A toy drone's rotor turns anticlockwise, seen from above, at up to 12,000 rpm and carries two of these lifting blades, each free to swing about its own upright pivot 5 mm from the shaft; 200,000 are needed a year. Measured from the face of the pivot's 4 mm boss, the pivot is a 2.4 mm steel shoulder, 2.9 mm high under a head 3.6 mm across and 0.8 high, the motor's 19 mm bell lies 1.6 mm below, a guard hangs 11.2 mm above, and walls stand 52.5 mm from the shaft. Each blade should lift about 0.29 N at top speed, withstand its own centrifugal pull, and survive striking furniture or a hand.

Striking things is normal duty here, so I choose unfilled nylon, which bends where a stiffer plastic chips. Injection moulding gives the twisted aerofoil in one shot.

The tip is 44.8 mm from the pivot, so the rotor sweeps a radius of 49.9 mm and clears the walls by 2.6. The chord is widest, 15.0 mm, at 18 mm out. Pitch falls from about 16° at 10 mm to 9° at the tip, because the outer part meets the air faster. Thickness goes from 2.4 mm at the root to 0.9 at the tip, and the trailing edge is 0.35, the thinnest that still fills.

The root is a 5.4 mm boss, 3.4 high, with a 2.6 bore that turns freely on the shoulder. A counterbore 0.7 deep partly sinks the head and leaves 2.7 mm under it, which gives 0.2 mm of end play. A blade of about 0.6 g pulls with 23 N; over 2.4 x 2.7 mm of bore that is 3.5 MPa.

The model, in build123d:

```python
"""Blade A."""

import math
from functools import cache
from build123d import *

ROOT_D, ROOT_H, ROOT_BORE = 5.4, 3.4, 2.6
PIVOT_HEAD_D, PIVOT_HEAD_H = 3.6, 0.8
TRAILING_EDGE = 0.35  # the aerofoil has a round nose, is thickest a third of the way back and tapers to the thinnest edge that fills
BLADE_ROWS = [(1.0, -1.9, 1.2, 1.9, 2.2, 2.4, 0.1), (5.0, -3.9, 0.2, 4.3, 2.9, 2.1, 0.2), (10.0, -6.2, -0.5, 6.3, 3.2, 1.4, 0.4),
              (18.0, -7.7, -0.8, 6.8, 3.1, 1.1, 0.5), (28.0, -7.2, -0.6, 6.6, 2.6, 1.0, 0.45), (37.0, -5.8, -0.1, 6.1, 2.2, 0.95, 0.35),
              (45.0, -4.0, 0.3, 5.5, 1.8, 0.9, 0.25)]
TIP_R = 2.2
UP = (Align.CENTER, Align.CENTER, Align.MIN)


def blade_section(row, lower=None):
    """The cambered section at one row. With lower: all that lies under its middle line, down to that z."""
    x, y0, z0, y1, z1, thick, camber = row
    at = lambda t, rise: Vector(x, y0 + (y1 - y0) * t, z0 + (z1 - z0) * t + 4 * camber * t * (1 - t) + rise)
    if lower is None:
        # s: the share of the chord behind the nose, in steps that close up toward it
        steps = [(k / 6) * abs(k / 6) for k in range(-6, 7)]
        half = lambda s: 1.3 * (thick - TRAILING_EDGE / 9) * math.sqrt(s) * (1 - s) + TRAILING_EDGE / 2 * s * s
        points = [at(1 - abs(s), math.copysign(half(abs(s)), s)) for s in steps]
        return Wire([Edge.make_spline(points, parameters=list(range(len(points)))), Edge.make_line(points[-1], points[0])])
    middle = [at(t, 0) for t in (-0.15, 0.5, 1.15)]
    rim = [middle[2], Vector(x, 30, middle[2].Z), Vector(x, 30, lower), Vector(x, -30, lower), Vector(x, -30, middle[0].Z), middle[0]]
    return Wire([Edge.make_bezier(middle[0], 2 * middle[1] - (middle[0] + middle[2]) / 2, middle[2]), *(Edge.make_line(a, b) for a, b in zip(rim, rim[1:]))])


@cache
def make_blade_a():
    """The blade that turns anticlockwise: pivot on the z axis, leading edge toward +y."""
    tip, trailing, _, leading, *_ = BLADE_ROWS[-1]
    with BuildPart() as tip_trim:
        with BuildSketch(Plane.XY.offset(-5)) as plan:
            Polygon((-5, -12), (tip - 6, -12), (tip - 6, trailing - 3), (tip - 0.2, trailing + 0.8), (tip - 0.2, leading - 0.5), (tip - 6, leading + 2), (tip - 6, 12), (-5, 12), align=None)
            fillet(plan.vertices().group_by(Axis.X)[-1], TIP_R)
        extrude(amount=12)
    with BuildPart() as blade:
        add(Solid.make_loft([blade_section(row) for row in BLADE_ROWS]))
        add(tip_trim.part, mode=Mode.INTERSECT)
        Cylinder(ROOT_D / 2, ROOT_H, align=UP)
        fillet(blade.edges().filter_by(GeomType.CIRCLE).filter_by(lambda e: abs(e.center().Z - ROOT_H) < 0.01), 0.3)
        with Locations((0, 0, ROOT_H)):
            CounterBoreHole(ROOT_BORE / 2, PIVOT_HEAD_D / 2 + 0.1, PIVOT_HEAD_H - 0.1, ROOT_H + 1)
    return blade.part


result = make_blade_a()
```
